- Job: carries a robot joint's torque from the gear into the next link. Worst case 505 N m, as twist or bending.
- Datum: the face against which the gear's output ring seats.
- Gear ring: 110 across, must be centred; sixteen M5×45 screws on a 100 circle, put in from the link's side.
- Motor shaft bearing 47 × 7 on the same axis: its far side lies 7.5 in front of the datum, on a wave spring 1 high.
- Cable tube: 26 across, bonded in, its shoulder 8.5 in front.
- Link: a bore of 128, 14 engaged, its floor 21.5 in front, with a 1.5 mm O-ring in the corner. Sixteen radial M5×20 screws lie 14.5 in front, one of them 1.5° out of step; their heads sit at radius 73.2.
- A lip seal runs on a diameter of 128, from 1.5 in front of the datum to 5.5 behind it.
- Quantity: 400 a year.

Every interface is round and on one axis, so I turn the flange from bar and then drill it from the front and round the rim. The 110 pilot and the 47 bearing seat open to the same side and are cut in one setting, because together they centre the motor shaft in the gear.

The gear screws hold by friction. At 0.15, 505 N m needs 505 / (0.05 × 0.15 × 16) = 4.2 kN from each. Tightened to 8 kN, a head presses on 33 mm² with 242 MPa. That is close to the yield of 6061, so the material is 7075-T6.

The heads are sunk 5.5 deep, clear of the link. The radial threads are 12 deep and lie half a step from the axial holes, so the two rings pass each other. A 2.1 chamfer squeezes the O-ring into its corner, and a slim cone at the other end leads the seal's lip on.

On bare 7075, which at some 150 HB is far softer than the 45 HRC a lip seal asks for, that lip would wear a groove. So the flange's round outside gets a hard anodised layer 0.03 thick, polished under the lip, with seats and threads masked. Half the layer grows outward, which adds 0.03 to the diameter: I turn the outside to 127.93, and it ends at the 127.96 drawn, 0.04 under the link's 128.

CAD program (build123d, mm):

```python
"""Output flange 32. The datum face lies at z = 2, and the link in front of it, toward -z."""

import math
from dataclasses import dataclass, replace
from types import SimpleNamespace
from build123d import *

SLIP = 0.04  # on the diameter, over the spigot's hard anodised layer
BAND_T = 1.5
SPLINE_Z = 2
FRONT_BEARING_Z = -5.5
SPRING_H = 1
PILOT_H, CARRIER_T, LEDGE_T, PLATE_T, SPACER_H, BOARD_T = 3, 8, 6, 6, 3, 1.6
CLIP_GROOVE = 1.1
CLIP_LAND = 1.4
FLANGE_CONE = (0.8, 2)
HUB_H = 4
HUB_PILOT = 2.5
HUB_CROWN = 2
READ_GAP, SHIM = 1, 0.5
RING_KEY = 1.5  # one ring screw stands so many degrees out of step and clocks the joint
SPIGOT_CHAMFER = 2.1
RING_SUNK = 0.3  # the radial screws' heads lie so deep in the link
HEAVY_LEAD = 3.6
PITCH = {2: 0.4, 2.5: 0.45, 3: 0.5, 4: 0.7, 5: 0.8, 6: 1, 8: 1.25, 10: 1.5, 16: 2}
CLEARANCE = {2: 2.4, 2.5: 2.9, 3: 3.4, 4: 4.5, 5: 5.5, 6: 6.6, 8: 9}
LARGE_BOARD = SimpleNamespace(
    name="138", d=138, bore=26, holes_r=65, notch_x=48, notch_w=28, pad=(-30, 30, 20, 38), phases=6, poles=7.2, inlet="tube", lying=None, plugs=dict(power=32.5, motor=31),
    sockets=dict(tube_power=(-53, -2), neck_power=(53, -2), tube_bus=(-50, -22), neck_bus=(-20, -50), motor=(0, 43), brake=(36, -12), encoder=(16, -48)))


class Module:
    """One size of joint. Screws are (thread, length, circle's radius); the stations along z follow from the sizes."""

    def __init__(s, **sizes):
        vars(s).update(sizes)
        s.r, s.neck_r = s.d / 2, s.d / 2 - 1
        s.band_r, s.room_r = s.neck_r - BAND_T, s.r - s.wall
        s.spigot_z = -s.gap - s.grip
        s.spline_end = SPLINE_Z + s.spline_h
        s.outer_z, s.outer_end = s.spline_end + 2, s.brim_z - s.brim_t
        s.cam_z = s.cam_end - s.cam_h
        s.seal_plate_z = s.brim_z + 0.5
        s.seal_plate_end = s.seal_plate_z + s.seal_plate_t
        s.stack_z = s.seal_plate_end + 1.5 + s.winding
        s.stack_end = s.stack_z + s.stack
        s.floor_z = s.stack_end + s.winding + PILOT_H + 1
        s.pilot_r = s.stator / 2 - 2
        s.carrier_z, s.ledge_z, s.brake_z = s.floor_z - PILOT_H, s.floor_z + LEDGE_T, s.floor_z + CARRIER_T
        s.rear_bearing_z = s.carrier_z + CLIP_LAND + CLIP_GROOVE
        s.rear_bearing_end = s.rear_bearing_z + s.bearing[2]
        s.brake_end = s.brake_z + s.brake_h
        s.hub_z = s.brake_end + s.hub_lift
        s.shaft_end, s.track_z = s.hub_z + HUB_H, s.hub_z + 2 * HUB_H
        s.plate_z = s.track_z + READ_GAP
        s.plate_end, s.tube_top = s.plate_z + PLATE_T, s.plate_z + s.tube_bearing[2]
        s.tube_shoulder = s.shaft_end + 1
        s.thread_z, s.hub_top = s.tube_shoulder + SHIM + HUB_PILOT, s.tube_top + HUB_CROWN
        s.board_z = s.plate_end + SPACER_H
        s.post_z = s.board_z + BOARD_T
        s.boss_z = s.post_z + s.post_h
        s.pillar_r, s.leg_r = s.board.holes_r, s.board.holes_r - 4.5
        s.flats, s.encoder_seat = s.bearing[0] - 2, s.bearing[0] - 1.5
        s.lead_r, s.riser_x = s.brake / 2 + 1 + s.motor_lead / 2, s.stator / 2 + 6.5 + s.power_lead / 2
        s.slant = math.degrees(math.atan((s.rim[1] - s.rim[0]) / s.d))
        s.rim_plane = Plane(Pos(0, 0, sum(s.rim) / 2) * Rot(0, -s.slant, 0))
        s.neck_mouth = Location(Plane((s.neck + s.gap, 0, s.axis), x_dir=(0, 0, 1), z_dir=(1, 0, 0)))


LARGE = Module(
    size=32, d=152, wall=5, axis=90, neck=97.5, top=200, rim=(138, 180), blend=10, gap=5.5, grip=14, bevel=(20, 12), dish=(4, 14), badge=15,
    spigot=128, ring_screw=(5, 20), screws=16, output_seal=(145, 7),
    gear=142, spline=110, spline_h=20, race_r=57.5, brim_z=50, brim_t=4, gear_screw=(5, 35, 66), flange_screw=(5, 45, 50),
    cam_seat=38, cam_end=21, cam_h=14, cam_screw=(4, 20, 23), collar=55, collar_h=8, seal_plate_t=7, shaft_seal=(63, 5),
    stator=115, air_gap=72, rotor_bore=42, stack=30, winding=7, bearing=(35, 47, 7), shaft_bore=30, carrier_screw=(4, 20),
    brake=88, brake_h=22, brake_screw=(4, 25, 39), hub_lift=2, tracks=(27, 33), leg=28, leg_screw=(4, 40), leg_angle=8, post_h=25, board=LARGE_BOARD,
    tube=28, tube_bore=23, tube_end=26, shim=37, tube_bearing=(30, 37, 4), power_lead=HEAVY_LEAD, through_lead=HEAVY_LEAD, motor_lead=2.6, slot=28,
    bearing_name="6807", tube_bearing_name="6706", motor_nm=4.4, brake_nm=5, rated=280, peak=433,
    grams=dict(flexspline=330, spline=610, cam=330, inner=740, outer=890, stator=1250, rotor=520, brake=680, disc=50, ring=28))


def outline(corners, plane=Plane.XZ):
    """A closed sketch through corners (u, v); a third number is a chamfer, or, if negative, a radius."""
    with BuildSketch(plane) as sketch:
        Polygon(*[c[:2] for c in corners], align=None)
        for u, v, size in (c for c in corners if len(c) > 2 and c[2]):
            corner = sketch.vertices().sort_by_distance((u, v, 0))[0]
            chamfer(corner, size) if size > 0 else fillet(corner, -size)
    return sketch.sketch


def on_circle(radius, count, start=0, z=0, flip=False):
    """Places on a bolt circle, looking up, or down if flip."""
    return [Rot(0, 0, start + 360 * k / count) * Pos(radius, 0, z) * Rot(180 * flip, 0, 0) for k in range(count)]


@dataclass(frozen=True)
class Drilling:
    """A hole that starts at place and runs down its z."""

    place: Location
    d: float
    depth: float
    tap: float = 0
    tap_depth: float = 0
    pitch: float = 0
    sink: float = 0
    counterbore: tuple = ()
    ream: bool = False
    through: bool = False

    def at(self, place):
        return replace(self, place=place * self.place)


def plain(places, d, depth, **more):
    return [Drilling(p, d, depth, **{"through": True, **more}) for p in places]


def tapped(places, thread, depth, through=False, pitch=0):
    pitch = pitch or PITCH[thread]
    return [Drilling(p, round(thread - pitch, 2), depth if through else math.ceil(depth + 2.5 * pitch), thread, depth, pitch, through=through) for p in places]


def drill(holes):
    """Cuts the holes from the part that is being built."""
    tools = []
    for h in holes:
        r = (h.tap or h.d) / 2
        if h.counterbore:
            side = [(h.counterbore[0] / 2, 0), (h.counterbore[0] / 2, -h.counterbore[1]), (r, -h.counterbore[1])]
        else:
            side = [(h.sink / 2, 0), (r, r - h.sink / 2)] if h.sink else [(r, 0)]
        if h.tap and not h.through:
            side += [(r, -h.tap_depth), (h.d / 2, -h.tap_depth)]
        side += [(r, -h.depth), (0, -h.depth)] if h.through else [(h.d / 2, -h.depth), (0, -h.depth - 0.3 * h.d)]
        section = Face(Wire.make_polygon([(u, 0, v) for u, v in [(0, 0.3), (side[0][0], 0.3), *side]]))
        tools.append(Solid.revolve(section, 360, Axis.Z).moved(h.place * Rot(0, 0, 90)))
    add(tools, mode=Mode.SUBTRACT)


def ring_places(s, radius):
    """The radial screws of a coupling, looking outward."""
    angles = [360 * (k + 0.5) / s.screws + RING_KEY * (k == 0) for k in range(s.screws)]
    return [Rot(0, 0, a) * Pos(radius, 0, -s.gap - s.grip / 2) * Rot(0, 90, 0) for a in angles]


def spigot_bore(s):
    """Radius inside a hollow spigot."""
    return math.floor(s.band_r - s.ring_screw[1] - 1)


def spigot_holes(s, through=False):
    thread, length = s.ring_screw
    reach = s.spigot / 2 - (s.band_r - RING_SUNK - length)
    return tapped(ring_places(s, s.spigot / 2), thread, s.spigot / 2 - spigot_bore(s) + 0.5 if through else math.ceil(reach + 1.5 * PITCH[thread]), through)


def flange_section(s):
    """Spigot, land of the output seal, pilot for the circular spline, and the seats of the front bearing with its spring and of the cable tube"""
    r, rim, bearing, tube = (s.spigot - SLIP) / 2, SPLINE_Z + s.output_seal[1] + 3, s.bearing[1] / 2, s.tube_end / 2
    floor = FRONT_BEARING_Z - SPRING_H
    return outline([(tube, s.spigot_z, 0.3), (r, s.spigot_z, SPIGOT_CHAMFER), (r, rim - FLANGE_CONE[1]), (r - FLANGE_CONE[0], rim), (s.spline / 2, rim, 0.5), (s.spline / 2, SPLINE_Z),
                    (bearing, SPLINE_Z, 0.5), (bearing, floor), (tube, floor)])


def flange_holes(s):
    thread, _, radius = s.flange_screw
    return plain(on_circle(radius, s.screws, 0, s.spigot_z, True), CLEARANCE[thread], SPLINE_Z - s.spigot_z, counterbore=(2 * thread, thread + 0.5))


s = LARGE

with BuildPart() as part:
    revolve(flange_section(s), Axis.Z)
    drill(flange_holes(s) + spigot_holes(s))

result = part.part
```
